This part takes water from a trap's upright neck to a horizontal drain pipe under a bath. Heights are from the neck's shoulder.

- Neck: a bead 51.6 mm across at 2.1 to 2.7, ramped on both faces; a 46 mm seat for a 46 x 2 O-ring from 5.2; spill edge at 8.8.
- It must turn on the neck, hold against 19 N of water pressure and lever off for cleaning.
- Pipe: 40 mm outside. A rubber wedge seals it, its nose growing from 41.1 to 43.1 mm over 4 mm, pushed in by a G1 1/2 nut 58 mm across.
- The bath's underside is at 53. The nut must pass below it.
- Passage at least 700 mm², water up to 95 °C.
- 50,000 a year, from moulds that pull straight.

The nut sets the height. The tube's axis lies 25 mm up, and a nut centred on it would reach 54 mm, into the bath. So the socket is set 3.4 mm lower than the tube, and the nut clears by about 2 mm.

The elbow is polypropylene, injection moulded with the parting through both axes. The halves then form the outside thread, and one straight core leaves each mouth, so both bores widen outward. The tube's bore is 33 mm, about 855 mm².

The bell fits over the neck. A lip with a 50.6 mm bore snaps past the bead, which then lies in a groove 0.7 mm deep. The groove is milled after moulding, as a straight core can't form it. Above it, a 49.2 mm bore squeezes the O-ring by 20%.

The socket is 41 to 41.4 mm for the pipe, with a shoulder 24 mm in. Its mouth opens at the wedge's own slope of 0.25.

CAD program (FreeCAD, mm):

```python
"""Elbow. z = 0 is the bell's mouth, 0.2 above the neck's shoulder; the outlet points along +x."""

import FreeCAD as App
import Part
from FreeCAD import Vector
from math import radians, sin, sqrt, tan

G_R, G_MINOR_R, G_PITCH = 47.8 / 2, 44.85 / 2, 2.309  # ISO 228 G1 1/2, for the nut
G_FLANK, G_ROOT = 55 / 2, 0.385  # its flank angle, and its width at the root
PLAY = 0.2
GLAND_W = 2.8
OUTLET_R = 24.6
OUTLET_GLAND_Z = 5
NECK_H = 8.6
CATCH_R, CATCH_H, SNAP_R, SNAP_W = 25.3, 1.1, 26, 2.5  # the elbow's lip, and the groove behind it, which is milled after moulding
BELL_R, BELL_Z = 28, 4
FOOT_R, FOOT_H = 28.4, 3.2
TUBE_R, TUBE_Z, BLEND = 20.2, 25, 3
TUBE_BORE_R, BELL_BORE_R, BELL_WALL = 16.6, 23.6, 2.7
LEG_X, BEND_R = -7.5, 13  # the tube bends down into the far side of the bell
SOCKET_DROP = 3.4  # as far as a straight core allows
SOCKET_X, SOCKET_CONE, SOCKET_ROUND = 31, 9, 16  # the tube swells to the socket
SOCKET_R, PIPE_STOP, SOCKET_END, SOCKET_TURNS, MOUTH_R = 20.5, 42, 66, 6, 21.4
WEDGE_SLOPE = 0.25


def slope(angle):
    return tan(radians(angle))


def turned(profile, rounds=()):
    """Revolves (r, z) corners about z; rounds: (corner's number, radius)."""
    corners = [Vector(r, 0, z) for r, z in profile]
    radii = dict(rounds)
    edges, start = [], corners[0]
    for k, corner in enumerate(corners[1:], 1):
        if k in radii:
            radius = radii[k]
            back = (corners[k - 1] - corner).normalize()
            ahead = (corners[k + 1] - corner).normalize()
            half = back.getAngle(ahead) / 2
            first = corner + back * (radius / tan(half))
            middle = corner + (back + ahead).normalize() * (radius / sin(half) - radius)
            last = corner + ahead * (radius / tan(half))
            edges.append(Part.LineSegment(start, first).toShape())
            edges.append(Part.Arc(first, middle, last).toShape())
            start = last
        else:
            edges.append(Part.LineSegment(start, corner).toShape())
            start = corner
    edges.append(Part.LineSegment(start, corners[0]).toShape())
    return Part.Face(Part.Wire(edges)).revolve(Vector(0, 0, 0), Vector(0, 0, 1), 360)


def helix(half, z, turns):
    """Single turns of a right-hand G1 1/2 thread that starts on +x at height z; half: (r, z) corners of the upper flank."""
    corners = [*half, *[(r, -h) for r, h in half[::-1] if h]]
    profile = Part.makePolygon([Vector(r, 0, h) for r, h in [*corners, corners[0]]])
    path = Part.Wire(Part.makeHelix(G_PITCH, G_PITCH, G_R))
    turn = path.makePipeShell([profile], True, True)
    return [turn.translated(Vector(0, 0, z + k * G_PITCH)) for k in range(turns)]


def thread_groove(root, past):
    """The upper flank of a groove, from its root to a radius past the crests."""
    return [(root, G_ROOT / 2), (past, G_ROOT / 2 + abs(past - root) * slope(G_FLANK))]


MALE_GROOVE = thread_groove(G_MINOR_R, G_R + PLAY)
LEVEL = App.Rotation(Vector(1, 1, 1), 120)  # turns z to x, x to y and y to z
OUTLET = App.Placement(Vector(0, 0, TUBE_Z - SOCKET_DROP), LEVEL).toMatrix()


def bend(r):
    """The tube's turn from upright to level, on a leg that stands in the bell."""
    x, z = LEG_X + BEND_R, TUBE_Z - BEND_R
    half_w = sqrt(r**2 - BEND_R**2)
    leg = Part.makeCylinder(r, z - BELL_Z, Vector(LEG_X, 0, BELL_Z))
    start, end = Vector(x, -half_w, z), Vector(x, half_w, z)
    section = Part.Wire([
        Part.Arc(start, Vector(LEG_X - r, 0, z), end).toShape(),
        Part.LineSegment(end, start).toShape(),
    ])
    turn = Part.Face(section).revolve(Vector(x, 0, z), Vector(0, 1, 0), 90)
    return leg.fuse(turn)


def bell(foot):
    """A dome on the (r, z) corners of its foot."""
    r = sqrt(foot[-1][0] ** 2 + (foot[-1][1] - BELL_Z) ** 2)
    centre, top = Vector(0, 0, BELL_Z), Vector(0, 0, BELL_Z + r)
    corners = [top, Vector(0, 0, 0), *[Vector(x, 0, z) for x, z in foot]]
    middle = centre + ((corners[-1] - centre) + (top - centre)).normalize() * r
    edges = [Part.LineSegment(a, b).toShape() for a, b in zip(corners, corners[1:])]
    edges.append(Part.Arc(corners[-1], middle, top).toShape())
    return Part.Face(Part.Wire(edges)).revolve(Vector(0, 0, 0), Vector(0, 0, 1), 360)


SOCKET_THREAD_X = SOCKET_END - (SOCKET_TURNS - 0.5) * G_PITCH


def elbow_outside():
    tube = Part.makeCylinder(TUBE_R, SOCKET_X + 2 * SOCKET_CONE - LEG_X - BEND_R)
    tube.Placement = App.Placement(Vector(LEG_X + BEND_R, 0, TUBE_Z), LEVEL)
    socket = turned([(0, SOCKET_X), (15, SOCKET_X), (G_R, SOCKET_X + SOCKET_CONE), (G_R, SOCKET_END - 1),
                     (G_R - 1, SOCKET_END), (0, SOCKET_END)], [(2, SOCKET_ROUND)])
    outside = (
        bend(TUBE_R)
        .fuse(tube)
        .fuse(bell([(FOOT_R - 0.8, 0), (FOOT_R, 0.8), (FOOT_R, FOOT_H - 0.6), (BELL_R, FOOT_H), (BELL_R, BELL_Z)]))
        .fuse(socket.transformed(OUTLET))
    )
    seams = [
        edge for edge in outside.Edges
        if not edge.Degenerated and isinstance(edge.Curve, Part.BSplineCurve)
    ]
    outside = outside.makeFillet(BLEND, seams)
    for turn in helix(MALE_GROOVE, SOCKET_THREAD_X, SOCKET_TURNS):
        outside = outside.cut(turn.transformed(OUTLET))
    return outside


def bell_core():
    step, dome = OUTLET_GLAND_Z + GLAND_W - PLAY, BELL_Z + sqrt((BELL_R - BELL_WALL) ** 2 - BELL_BORE_R ** 2)
    core = bell([(SNAP_R - 0.1, 0), (CATCH_R, CATCH_H - 0.3), (CATCH_R - 0.03, CATCH_H + SNAP_W + PLAY), (OUTLET_R, OUTLET_GLAND_Z),  # lip, lead-in
                 (OUTLET_R - 0.03, step), (BELL_BORE_R + 0.1, NECK_H + PLAY), (BELL_BORE_R, dome)])
    draft = Part.makeCone(BELL_BORE_R, BELL_BORE_R - 0.8, 2 * TUBE_Z)
    return core.fuse(bend(TUBE_BORE_R - 0.1).common(draft))


def outlet_core():
    bore = Part.makeCone(TUBE_BORE_R, TUBE_BORE_R + 0.45, PIPE_STOP + 1,
                         Vector(0, 0, TUBE_Z), Vector(1, 0, 0))
    socket = turned([(0, PIPE_STOP - 7), (12, PIPE_STOP - 7), (SOCKET_R, PIPE_STOP), (SOCKET_R + 0.2, SOCKET_END - (MOUTH_R - SOCKET_R - 0.2) / WEDGE_SLOPE),
                     (MOUTH_R, SOCKET_END), (0, SOCKET_END)])
    return bore.fuse(socket.transformed(OUTLET))


snap_groove = Part.makeCylinder(SNAP_R, SNAP_W, Vector(0, 0, CATCH_H))
elbow = elbow_outside().cut(bell_core()).cut(outlet_core()).cut(snap_groove)

result = elbow
Part.show(result)
```
